The loader's oil tank is a length of stainless box section, 20 mm wide and 40 mm high outside, with 3 mm corner radii and 2 mm walls. It lies across the tub and rests on its floor. I need the closure for its open ends, which also fixes the tank in place.

Datum: the centre of the section, looking at its end. The tub's side stands 2.2 mm beyond the end of the section. It has a 1.8 mm hole 13 mm ahead of the datum and 10.5 mm above it. An M1.6 screw comes through that hole and bites into a block that lies against the tank's front face and ends level with the section.

The tank holds hydraulic oil at no pressure and must not leak. Full, it weighs about 0.2 kg. Two per tank, so 600 a year.

Since the tank needs both a lid and a fixing, I let one flat plate do both. It is laser-cut from 2 mm stainless 304, the same metal as the box section, and welded all round for a tight seam. In the 2.2 mm gap it leaves 0.2 mm to the tub's side, enough to drop the painted tank in.

The outline repeats the section: 20 x 40 mm with 3 mm corners. Except at the ear, the edges are flush, so the welder can see and follow the joint. From the front edge an ear 5 mm high reaches out 5.5 mm, with a 1.8 mm hole for the M1.6 screw and 1.6 mm of metal round it. The screw clamps the ear between tub and block, outside the oil space, so no fixing hole can leak. Behind the ear the weld runs in the very corner that a square-edged block fills, and there a bead 1 mm high holds such a block 1 mm off the tank, with its screw hole out of line. So I am asking the block's designer for a 1.5 mm chamfer on the upright edge next to the tank, at both ends. The screw's centre is 3 mm ahead of the tank, so its thread clears the chamfer by 3 - 0.8 - 1.5 = 0.7 mm. The bead behind the ear must stay within the chamfer. Under the tank the bead is ground flush, so that the tank rests flat. The floor carries the weight; the ears only keep the tank from shifting. It is painted green with the tank.

The part in CadQuery (millimetres):

```python
"""Tank end, drawn where it stands in the loader's side view.

x runs to the rear and y up; the brief's datum, the centre of the section, is at (-16, 43).
"""

import cadquery as cq

CLEAR = {1.6: 1.8, 2: 2.4, 2.5: 2.9}
PLATE = 2
BELLY = (93.5, 21)
TANK_BOLT = (-29, 53.5)
TANK, TANK_SIZE = (-16, BELLY[1] + PLATE + 20), (20, 40)

plate = (
    cq.Workplane("XY", origin=(*TANK, 0))
    .box(*TANK_SIZE, PLATE)
    .edges("|Z")
    .fillet(PLATE + 1)
)
lug = (
    cq.Workplane("XY")
    .center(TANK_BOLT[0] + 2, TANK_BOLT[1])
    .slot2D(9, 5)
    .extrude(PLATE / 2, both=True)
)
bolt_hole = (
    cq.Workplane("XY")
    .center(*TANK_BOLT)
    .circle(CLEAR[1.6] / 2)
    .extrude(PLATE, both=True)
)

result = plate.union(lug).cut(bolt_hole)
```
